Please design the sheet that closes the top of a server's drive cage and carries its control panel; 3,000 a year. Datum: middle of the front edge, underside of the floor. Right is plus, seen from behind.

- Side walls are 434 mm apart inside. Ear screws occupy the first 46 mm of each.
- Trays need the space up to 59.6 mm.
- Three 1 mm dividers stand at 0 and ±108.75 mm. Each has 10 mm tabs to fold over you, 21, 86 and 151 mm back, and foot rivets 6.5 mm to its right, 10, 74 and 138 mm back, set from above.
- The backplane's front face is 175.5 mm back. It needs M3 fixings 67 mm up, each good for 40 N rearwards. Its sockets, 44 mm wide and reaching 9.7 mm forwards, are centred at -185.6, -76.9, 31.9 and 140.6 mm. They must lift out past you, once the board has moved 3.5 mm back.
- A 90 x 32 mm control board sits 155 mm right, with USB, buttons and lamps facing forwards. It stands on three M3 x 6 clinch standoffs, 28 mm back, at 117, 155 and 193 mm.
- The front cover lies at 87 mm and gets leaned on. Its lip fills the first 1 mm behind the front edge, down to 80 mm.

One sheet can be roof, front panel and backplane support, so I fold it from 1.0 mm galvanised steel on the turret punch and brake. The deck lies at 59.6 mm. Its front turns up into a panel with windows for USB, buttons and lamps, and vents in the rest. Its sides turn up 14 mm for three rivets each and stop 49 mm behind the front, clear of the ear screws.

At the rear, five 11 mm tabs stand up with tapped M3 collars. They lie between the backplane's sockets, and the deck's edge lies 7 mm ahead of the board. Once the board has moved 3.5 mm back, its sockets reach 9.7 - 3.5 = 6.2 mm and pass the edge by 0.8 mm, so it lifts out. A 40 N pull, 6.9 mm above the deck's middle, gives 40 x 6.9 / 1.83 = 150 MPa at a tab's fold. That is elastic, but it is the hardest-worked spot. The three tabs near the dividers rise to 0.2 mm under the cover and carry it when someone leans on it.

Nine slots take the dividers' tabs. Nine 8 mm holes let the riveting tool down to their feet.

CAD program (FreeCAD, mm):

```python
"""Cage roof. Origin: middle of the chassis's width and depth, underside of the floor.
+y is forwards, with the front edge at y = 321; +x is right, seen from behind."""

from math import cos, radians, sin
import FreeCAD as App
import Part
from FreeCAD import Vector

T, BEND_R = 1.0, 1.0
CLEAR = 3.3
COLLAR = 1.1
VENT, VENT_PITCH = 4.2, 5.5  # hexagons, across flats
TIGHT = 0.04
CLINCH = 4.2
WIDTH = 436
DEPTH = 642
HEIGHT = 87
SIDE = WIDTH / 2
INNER = WIDTH / 2 - T
FRONT = DEPTH / 2
EAR_LEG = (46, 58)
BAY_PITCH = (WIDTH - T) / 4
ROW_PITCH = 28.8
FLOOR_RIB = (134, 4, 2, 1.5)
ROWS = [T + FLOOR_RIB[2] + i * ROW_PITCH for i in range(2)]
DIVIDER_X = [i * BAY_PITCH for i in (-1, 0, 1)]
ROOF_Z = ROWS[1] + ROW_PITCH - T
ROOF_TAB_Y = (170, 235, 300)
ROOF_TAB = 10
LEDGE_Y = [311 - 32 * i for i in range(5)]
FOOT_X, FOOT_Y, ANVIL_HOLE = 6.5, LEDGE_Y[::2], 8  # the riveting anvil comes down through the roof and between the dividers' ledges, which carry the upper trays
BACKPLANE_Y = 145.5
BACKPLANE_Z = (1.5, 73)
BACKPLANE_TOP = 67
BACKPLANE_HOLES = [(x, BACKPLANE_TOP) for x in (-150, -105, 0, 105, 207)]  # on tabs of the roof, between which the drive sockets lift out
CONTROL = (155, FRONT - 19, ROOF_Z + 6)
CONTROL_HOLES, USB_X, SWITCH_X, LAMP_X, LAMP_Z = [(-38, -9), (0, -9), (38, -9)], (-34, -15), (24, 37), (-2, 4, 10, 16), 2
BOARD_T = 1.6

RIGHT, FORWARDS = Vector(1, 0, 0), Vector(0, 1, 0)


def field(u, v, columns, rows, pitch=VENT_PITCH):
    return [(u + (i + j % 2 / 2) * pitch, v + j * pitch * cos(radians(30))) for j in range(rows) for i in range(columns)]


def folded(outer, inner, along):
    """A bent strip of sheet, from the outer and inner lines of its section."""
    strip = Part.Face(Part.makePolygon(outer + inner[::-1] + outer[:1])).extrude(along)
    for line, radius in ((outer, BEND_R + T), (inner, BEND_R)):
        middles = [point + along * 0.5 for point in line[1:-1]]
        bends = [e for e in strip.Edges if any((e.CenterOfMass - m).Length < 1e-4 for m in middles)]
        strip = strip.makeFillet(radius, bends)
    return strip


deck, face, back, wall = ROOF_Z, FRONT - T, BACKPLANE_Y, INNER
x, y, z = CONTROL[0], CONTROL[1], CONTROL[2] + BOARD_T
edge = BACKPLANE_Y + 7

left = 3 - INNER
roof = folded(
    [Vector(left, edge, deck), Vector(left, face, deck), Vector(left, face, HEIGHT - 3.5)],
    [Vector(left, edge, deck + T), Vector(left, face - T, deck + T), Vector(left, face - T, HEIGHT - 3.5)],
    Vector(2 * INNER - 6, 0, 0),
)
for u, _ in BACKPLANE_HOLES:
    top = HEIGHT - 0.2 if abs(u) < BAY_PITCH else BACKPLANE_Z[1]  # the tabs that stand on dividers carry the cover
    left = u - 11 / 2
    roof = roof.fuse(folded(
        [Vector(left, back, top), Vector(left, back, deck), Vector(left, edge + 3, deck)],
        [Vector(left, back + T, top), Vector(left, back + T, deck + T), Vector(left, edge + 3, deck + T)],
        Vector(11, 0, 0),
    ))
end = FRONT - EAR_LEG[0] - 3  # short of the ears' screws
roof = roof.fuse(folded(
    [Vector(-wall, end, deck + 14), Vector(-wall, end, deck), Vector(wall, end, deck), Vector(wall, end, deck + 14)],
    [Vector(T - wall, end, deck + 14), Vector(T - wall, end, deck + T), Vector(wall - T, end, deck + T), Vector(wall - T, end, deck + 14)],
    Vector(0, edge - end, 0),
)).removeSplitter()

# openings in the deck
openings = [Part.makeCylinder(ANVIL_HOLE / 2, T, Vector(u + FOOT_X, v, deck)) for u in DIVIDER_X for v in FOOT_Y]
slot_x, slot_y = T + 0.2, ROOF_TAB + 0.4
openings += [Part.makeBox(slot_x, slot_y, T, Vector(u - slot_x / 2, v - slot_y / 2, deck)) for u in DIVIDER_X for v in ROOF_TAB_Y]
openings += [Part.makeCylinder((CLINCH - TIGHT) / 2, T, Vector(x + u, y + v, deck)) for u, v in CONTROL_HOLES]
roof = roof.cut(openings)

# rivet holes in both side walls
rivets = [Part.makeCylinder(CLEAR / 2, 2 * SIDE, Vector(-SIDE, v, ROOF_Z + 8), RIGHT) for v in (160, 210, 260)]
roof = roof.cut(rivets)

# extruded threads for the backplane's screws
collars = [Part.makeCylinder((3 + T) / 2, T + COLLAR, Vector(u, back, v), FORWARDS) for u, v in BACKPLANE_HOLES]
threads = [Part.makeCylinder(3 / 2, T + COLLAR, Vector(u, back, v), FORWARDS) for u, v in BACKPLANE_HOLES]
roof = roof.fuse(collars).cut(threads)

# vents and control openings in the front
corner = VENT / 2 / cos(radians(30))
vents = []
for u, v in field(-205, ROOF_Z + 8, 55, 3):
    hexagon = [Vector(u + corner * sin(radians(a)), face - 2 * T, v + corner * cos(radians(a))) for a in range(0, 360, 60)]
    vents.append(Part.Face(Part.makePolygon(hexagon + hexagon[:1])).extrude(Vector(0, 3 * T, 0)))
front = [Part.makeBox(15.2, T, 7.8, Vector(x + u - 15.2 / 2, face - T, z + 3.5 - 7.8 / 2)) for u in USB_X]
front += [Part.makeCylinder(6.6 / 2, T, Vector(x + u, face - T, z + 4), FORWARDS) for u in SWITCH_X]
front += [Part.makeCylinder(3.6 / 2, T, Vector(x + u, face - T, z + LAMP_Z), FORWARDS) for u in LAMP_X]
roof = roof.cut(vents + front)

result = roof.removeSplitter()
Part.show(result)
```
